Design the rigid core of a 400 mm suction pad for lifting glass. Heights are from the glass, positions from the pad's centre.

- A rubber skirt is moulded round the core's rim. It fills the space from 98 to 172 mm radius, between heights of 18 and 28 mm.
- Rubber ribs at 36, 108 and 156 mm radius carry the core on the glass.
- The pad's holder slides on four 14 mm sleeves at (±25, ±50), which stand with 24 mm rubber springs round them on a face 30 mm high. Its M8 screws reach 15 mm below that face.
- A G1/8 hose elbow with a 7 mm thread screws in from above at (0, −79) and must open to the vacuum. A 6 mm inlet screen with a 10 mm flange is glued into this port from below.
- Vacuum to 0.75 bar, with no leak through the core.
- Pull from the holder: 981 N, proof-tested at twice that.
- Keep 5 mm clear of the glass.
- 1,600 a year, used outdoors.

At 1,600 a year a permanent mould pays, so the plate is gravity die cast in A356 and only its holes are machined.

It is a 340 mm disc. The outer band is 4 mm thick at heights of 21 to 25 mm, which leaves 3 mm of rubber on each face. The middle is raised to 30 mm, so sleeves and elbow sit on bare metal, 2 mm above the rubber. It thickens from 4 mm at its edge to 8 mm at the centre.

Between the first two ribs the plate spans about 65 mm. At 0.75 bar a simple strip there sees about 10 MPa.

Four bosses reach down to 7 mm above the glass. Their M8 holes are 17.5 mm deep and blind, leaving 5.5 mm of metal, so the threads can't leak. A shorter boss carries the G1/8 port, with a 6 mm bore through it. The bosses stand between the ribs and taper for release from the mould.

The model, in FreeCAD:

```python
"""Pad plate."""

import math

import FreeCAD as App
import Part
from FreeCAD import Vector

G18 = 9.73
PLATE_H, PLATE_CENTRE_R = 30, 98
PLATE_R, PLATE_T, PLATE_MIDDLE_T, PLATE_DROP = 170, 4, 8, 5
PAD_BOSS_D, PAD_BOSS_H, PAD_THREAD = 17, 7, 17.5
PORT_T, PORT_BOSS_H, PORT_DEPTH, PORT_BORE = -79, 13, 11, 6
HOLDER_HOLES = (50, 100)


def grid(pitch, at=(0, 0)):
    return [(at[0] + i * pitch[0] / 2, at[1] + j * pitch[1] / 2) for i in (-1, 1) for j in (-1, 1)]


def outline(*corners):
    """A polygon, anticlockwise; a corner's third number is its radius."""
    points = [Vector(c[0], 0, c[1]) for c in corners]
    bends = []
    for i, corner in enumerate(corners):
        point = points[i]
        if len(corner) < 3:
            bends.append((point,))
            continue
        radius = corner[2]
        back = (points[i - 1] - point).normalize()
        ahead = (points[(i + 1) % len(points)] - point).normalize()
        half = back.getAngle(ahead) / 2
        start = point + back * (radius / math.tan(half))
        middle = point + (back + ahead).normalize() * (radius / math.sin(half) - radius)
        end = point + ahead * (radius / math.tan(half))
        bends.append((start, middle, end))
    edges = []
    for i, bend in enumerate(bends):
        edges.append(Part.LineSegment(bends[i - 1][-1], bend[0]).toShape())
        if len(bend) == 3:
            edges.append(Part.Arc(*bend).toShape())
    return Part.Face(Part.Wire(edges))


def plate_section():
    top, under = PLATE_H - PLATE_DROP, PLATE_H - PLATE_DROP - PLATE_T
    return [(0, PLATE_H), (0, PLATE_H - PLATE_MIDDLE_T), (PLATE_CENTRE_R - 7, PLATE_H - PLATE_T, 1.5), (PLATE_CENTRE_R - 4, under), (PLATE_R, under), (PLATE_R - 0.3, top), (PLATE_CENTRE_R + 0.5, top, 1.5), (PLATE_CENTRE_R, PLATE_H)]


def is_boss_root(edge, places):
    """Whether an edge is where a boss at one of the places meets the plate's underside."""
    return any(
        all(
            v.Z > PLATE_H - PLATE_MIDDLE_T and math.hypot(v.X - x, v.Y - y) < PAD_BOSS_D / 2
            for v in edge.Vertexes
        )
        for x, y in places
    )


def make_pad_casting():
    casting = outline(*plate_section()).revolve(Vector(0, 0, 0), Vector(0, 0, 1), 360)
    for places, foot in ((grid(HOLDER_HOLES), PAD_BOSS_H), ([(0, PORT_T)], PORT_BOSS_H)):
        bosses = [
            Part.makeCone(PAD_BOSS_D / 2 - 0.8, PAD_BOSS_D / 2, PLATE_H - PLATE_T - foot, Vector(x, y, foot))
            for x, y in places
        ]
        casting = casting.fuse(bosses).removeSplitter()
        casting = casting.makeFillet(1.5, [e for e in casting.Edges if is_boss_root(e, places)])
    return casting


holes = [
    Part.makeCylinder(8 / 2, PAD_THREAD, Vector(x, y, PLATE_H - PAD_THREAD))
    for x, y in grid(HOLDER_HOLES)
]
port = Part.makeCylinder(PORT_BORE / 2, PLATE_H, Vector(0, PORT_T, 0)).fuse(
    Part.makeCylinder(G18 / 2, PORT_DEPTH, Vector(0, PORT_T, PLATE_H - PORT_DEPTH))
).removeSplitter()
plate = make_pad_casting().cut(holes + [port])

result = plate
Part.show(result)
```
